A camera head has a guard bow in front of its connector panel. We need the piece that ties each end of the bow, and the panel, to the bottom plate. Take the plate's pad as height 0 and the panel's inner face as depth 0. The panel is 1.2 mm thick. The bow butts on its outside, with an M4 thread 8 mm deep on an axis 3.8 mm up. The plate is 3 mm thick and countersunk from below for an M3 x 10 screw, 6 mm behind the panel and 7 mm outboard of the bow's axis. A 100 N knock at the bow's tip, 39.5 mm out, puts 50 N and 2 N m on each end. Left and right ends are mirrored; one piece for both is welcome. We need 4,000 a year, for indoor use.

The piece has to join two screws at right angles, so a plain block does it. I saw it from 6061 flat bar and drill it in a jig; no face needs milling.

It is 12 mm deep, 16 mm wide and 8 mm high. An M4 x 20 cap screw through 12 mm of block and 1.2 mm of panel leaves 6.8 mm in the bow's 8 mm thread. The screw's 7 mm head, centred 3.8 mm up, reaches 7.3 mm, so it bears fully on the 8 mm face.

The M3 screw enters 7 mm into a thread that runs right through. Its axis is 6 mm from the front and rear edges. An upward knock pulls it hardest, since the bow's tip is 52.7 mm from the rear edge: 50 × 52.7 / 6 = 440 N, which an M3 carries. Between the two holes 3.25 mm of metal remains.

Both holes lie 3.5 mm from the middle, so the same block turned half round fits the other end.

The part in build123d (millimetres):

```python
"""Bow block. Stands on z = 0; the bow's screw passes along x. The block's middle is x = 0, so the panel's inner face lies at x = 6."""

from build123d import *

PLATE_Z = 1.5
PLATE_T = 3
BOW_Z = 8.3
BOW_BLOCK, BLOCK_HOLE = (12, 16, 8), 3.5  # ties the bow and the panel to the bottom plate
UP = (Align.CENTER, Align.CENTER, Align.MIN)
CLEAR = {2.5: 2.9, 3: 3.4, 4: 4.5, 5: 5.5}


def bore(d, low, high):
    """A plain hole at the current locations."""
    with Locations((0, 0, low)):
        Cylinder(d / 2, high - low, align=UP, mode=Mode.SUBTRACT)


def along_x(x, places, way=1):
    """Locations at (y, z) places, with Z along x."""
    return [Plane((x, y, z), x_dir=(0, way, 0), z_dir=(way, 0, 0)).location for y, z in places]


PLATE_TOP = PLATE_Z + PLATE_T

with BuildPart() as bracket:
    Box(*BOW_BLOCK, align=UP)
    with Locations((0, BLOCK_HOLE)):
        bore(3, 0, BOW_BLOCK[2])
    with Locations(*along_x(-BOW_BLOCK[0] / 2, [(-BLOCK_HOLE, BOW_Z - PLATE_TOP)])):
        bore(CLEAR[4], 0, BOW_BLOCK[0])

result = bracket.part
```
